A small four-wheeled teaching vehicle has a narrow welded steel frame, and this is one of the two long members at its top. Measured along the vehicle from midway between its axles, front negative, it runs between cross bars whose faces lie at -652 and +812 mm, and sits in notches 25.8 mm wide and 25.4 mm deep in plates at ±393 and ±507 mm. Its flat top takes M6 screws for covers and panels at -605, -235, 210, 580, 616 and 668 mm, where nothing may stand proud, and at ±172 mm for a sealed lid, which rests on nut heads 1.5 mm high. A load of 1,000 N can stand anywhere from -625 to +600 mm. The frame is used outdoors; 120 rails are needed a year.

The notches settle the outside: 25.4 mm square tube, with 0.2 mm a side for welding. Sawn S355 tube needs no tooling, and 1,464 mm fills the space between the cross bars.

The longest span is the 786 mm between the inner plates. Taken as free to tilt there, the rail bends with 1,000 × 786 / 4 = 197 N m on a section modulus of 1,295 mm³ with a 2 mm wall, or 152 MPa. With the load over a hole at ±172 mm it is about 160 MPa, against a yield of 355 MPa.

A 2 mm wall would hold only two turns of an M6 thread, so every screw gets a rivet nut in a 9 mm hole. The six holes under covers and panels are countersunk to 10 mm, which brings the nut heads flush. The two at ±172 mm stay plain, because there the flat heads must stand up as seats for the lid.

The model, in CadQuery:

```python
"""Top rail. Its origin lies on the tube's axis at the rail's own middle, 80 mm behind the point midway between the axles; y runs to the rear."""

import cadquery as cq

LENGTH = 1620
NOSE_Y = -730
TAIL_Y = NOSE_Y + LENGTH  # the tail's end, from midway between the axles
TUBE, TUBE_WALL, TOP_RAIL_WALL, TUBE_R, BAR_W = 25.4, 1.6, 2, 2.5, 50.8
RIVNUT_HOLE = 9
RIVNUT_HEAD = 10
BAR_SETBACK = 27
BAR_SCREW = 31
BAR_Y = (NOSE_Y + BAR_SETBACK + BAR_W / 2, TAIL_Y - BAR_SETBACK - BAR_W / 2)
BAR_SCREW_Y = (NOSE_Y + BAR_SETBACK + BAR_SCREW, TAIL_Y - BAR_SETBACK - BAR_SCREW)
RAIL_FROM, RAIL_TO = BAR_Y[0] + BAR_W / 2, BAR_Y[1] - BAR_W / 2
BOX_Y, BOX_L = 0, 370
CROSS_DY = BOX_L / 2 - TUBE / 2
COVER_SCREW = 185
COVER_Y = (-420, 395)
CONSOLE_SCREW_Y = 668
RACK_Y = -28
END_SCREW = RACK_Y - BAR_SCREW_Y[0]


def tube(length, w=TUBE, wall=TUBE_WALL):
    """A length of tube along y."""
    bore = cq.Workplane("XY").box(w - 2 * wall, length, TUBE - 2 * wall).edges("|Y").fillet(TUBE_R - wall)
    return cq.Workplane("XY").box(w, length, TUBE).edges("|Y").fillet(TUBE_R).cut(bore)


RAIL_MID = (RAIL_FROM + RAIL_TO) / 2
TOP_RAIL_SCREWS = [*(y + s * COVER_SCREW for y in COVER_Y for s in (-1, 1)), RACK_Y + END_SCREW, CONSOLE_SCREW_Y]
RIVNUTS = [(0, y - RAIL_MID) for y in TOP_RAIL_SCREWS]
LID_NUTS = [(0, BOX_Y + s * CROSS_DY - RAIL_MID) for s in (-1, 1)]


def make_top_rail():
    return (
        tube(RAIL_TO - RAIL_FROM, wall=TOP_RAIL_WALL)
        .copyWorkplane(cq.Workplane("XY", origin=(0, 0, TUBE / 2)))
        .pushPoints(RIVNUTS)
        .cskHole(RIVNUT_HOLE, RIVNUT_HEAD, 90, depth=2 * TUBE_WALL)
        .pushPoints(LID_NUTS)
        .hole(RIVNUT_HOLE, depth=2 * TOP_RAIL_WALL)
    )


result = make_top_rail()
```
